Design a slider for the spine of a wearable exoskeleton. Two identical ones sit on each spine: the upper holds the harness plate in front, the lower an equipment box behind. Twenty a year.

Datum: the spine's axis at the slider's mid-height.
- Spine: 25 mm square tube, 2 mm wall, with 6.1 mm holes in its right side.
- Harness plate and box lie against planes 24 mm in front of and behind the axis. Each takes four M5 screws at x = ±21.5, z = ±27.
- Height is set from the right, 10 mm above mid-height, by an M6 knob with a 20 mm stud, or by an M6 × 25 screw on a 1.6 mm washer. The tip must enter the spine's hole.
- The two sliders' centres come as close as 76 mm.

The harness pulls or pushes with up to 500 N.

Twenty a year of a hollow shape with flanges front and rear suits PA12 printed in powder; no tool is needed, and nylon slides well on the tube.

The body is 58 wide and 72 high, which leaves 4 mm between the sliders at their closest. The square hole is 25.5 mm, for 0.25 mm of play a side. Flanges 8.5 mm thick end on the two 24 mm planes. Their holes are for 8 mm long M5 inserts from either side, so one shape serves both places. They are 6.4 mm wide, since 6 mm would be 0.4 mm too small for common melt-in inserts. Shared by four screws, 500 N is 125 N each.

Between the flanges the body narrows to 34 mm, which saves powder and weight. A 16 mm high boss on the right holds an M6 insert. Its face is 29 mm from the axis, so the knob's 20 mm stud ends at 9 mm, 1.5 mm past the inside of the spine's wall. The M6 insert's hole is 8 mm, since 7 mm would be 1 mm too small, and it still leaves 4 mm of nylon above and below it.

The part in build123d (millimetres):

```python
"""Spine mount."""

from build123d import *

SPINE_W = 25
CLAMP_T = 24
MOUNT = (58, 72)
MOUNT_SCREWS = (21.5, 27)
MOUNT_WINDOW = (20, 16)
MOUNT_FLANGE = 8.5
KNOB_RISE = 10
DOWN = (Align.CENTER, Align.CENTER, Align.MAX)
SIDES = (1, -1)


def facing(way, *points):
    """Places on a face whose outward normal is way."""
    return Locations(*[Plane(p, z_dir=way).location for p in points])


def bore(d, depth, lead=0):
    Cylinder(d / 2, depth, align=DOWN, mode=Mode.SUBTRACT)
    if lead:
        Cone(d / 2, d / 2 + lead, lead, align=DOWN, mode=Mode.SUBTRACT)


MOUNT_HOLES = [(a * MOUNT_SCREWS[0], b * MOUNT_SCREWS[1]) for a in SIDES for b in SIDES]

width, height = MOUNT
with BuildPart() as mount:
    with BuildSketch(Plane.XZ.offset(CLAMP_T), Plane.XZ.offset(MOUNT_FLANGE - CLAMP_T)):
        RectangleRounded(width, height, 4)
    extrude(amount=-MOUNT_FLANGE)
    Box(SPINE_W + 9, 2 * CLAMP_T - 2, height)
    with Locations((0, 0, KNOB_RISE)):
        Box(width / 2, 2 * CLAMP_T - 2, 16, align=(Align.MIN, Align.CENTER, Align.CENTER))
    with BuildSketch():
        RectangleRounded(SPINE_W + 0.5, SPINE_W + 0.5, 2)
    extrude(amount=height, both=True, mode=Mode.SUBTRACT)
    with BuildSketch(Plane.XZ):
        RectangleRounded(*MOUNT_WINDOW, 4)
    extrude(amount=CLAMP_T, mode=Mode.SUBTRACT)
    with facing((0, -1, 0), *[(x, -CLAMP_T, z) for x, z in MOUNT_HOLES]):
        bore(6.4, 2 * CLAMP_T)  # M5 inserts, at the front or the rear
    with facing((1, 0, 0), (width / 2, 0, KNOB_RISE)):
        bore(8, width / 2)  # M6 insert

result = mount.part
```
